A drone's control antenna is a dipole: a hub of 5 mm diameter and 22 mm length, with a 1.4 mm wire out of each end. Half of the hub lies in a groove in the flat underside of a tail bracket, and this part clamps it there from below, so that it neither turns nor slides in vibration. Take the bracket's underside as height zero, x across the craft and y toward the nose. The hub's axis runs along x at y = -18.5 and height zero. Two 2.2 mm tapping screws enter the bracket at (-5, -24) and (5, -13.3). The bracket is 26 mm wide and ends at y = -27.5; a frame plate begins at y = -5. One is needed for each of 1,000 drones a year.

The load is only a light antenna's shaking, so a small block printed in nylon powder does the job, and the cross groove needs no tooling.

It is 26 mm wide and 17.5 long, flush with the bracket at the rear and 5 mm clear of the frame plate in front. Its top face stays 0.3 mm below the bracket, so the screws pull it against the hub and not against the bracket.

The groove has the hub's 5 mm diameter and is 22.2 mm long. That leaves a 1.9 mm wall at each end, which stops the hub from sliding; a narrow passage of 2 mm diameter lets the wire through. Under the groove 1.3 mm of nylon remains.

The screws stand on opposite sides of the hub, 5 mm to the left and right of its middle, so that the keeper is drawn up on both sides. Their holes are 2.6 mm, and the lower edges have a 1 mm chamfer.

The part in FreeCAD (millimetres):

```python
"""Dipole keeper."""

import FreeCAD as App
import Part
from FreeCAD import Vector

MOUNT_W = 26
MOUNT_BACK = -27.5
MOUNT_CORNER = 1.5
LID_HOLE = 2.6
DIPOLE_WIRE = 1.4
DIPOLE_HUB = 5
DIPOLE_HUB_L = 22
DIPOLE_Y = -18.5
KEEPER_FRONT = -10
KEEPER_GAP = 0.3
KEEPER_Z = -3.8
KEEPER_SCREWS = [(-5, -24), (5, -13.3)]


def dipole_seat():
    """The room for the dipole's hub, and for its wire through the end walls."""
    hub_l = DIPOLE_HUB_L + 0.2
    hub = Part.makeCylinder(DIPOLE_HUB / 2, hub_l, Vector(-hub_l / 2, DIPOLE_Y, 0), Vector(1, 0, 0))
    wire = Part.makeCylinder(DIPOLE_WIRE / 2 + 0.3, MOUNT_W, Vector(-MOUNT_W / 2, DIPOLE_Y, 0), Vector(1, 0, 0))
    return hub.fuse(wire)


height = -KEEPER_Z - KEEPER_GAP
keeper = Part.makeBox(MOUNT_W, KEEPER_FRONT - MOUNT_BACK, height, Vector(-MOUNT_W / 2, MOUNT_BACK, KEEPER_Z))
keeper = keeper.makeFillet(MOUNT_CORNER, [e for e in keeper.Edges if e.BoundBox.ZLength > height / 2])
keeper = keeper.makeChamfer(1, [e for e in keeper.Edges if abs(e.CenterOfMass.z - KEEPER_Z) < 0.01])
keeper = keeper.cut(dipole_seat())
for x, y in KEEPER_SCREWS:
    keeper = keeper.cut(Part.makeCylinder(LID_HOLE / 2, height + 2, Vector(x, y, KEEPER_Z - 1)))

result = keeper.removeSplitter()
Part.show(result)
```
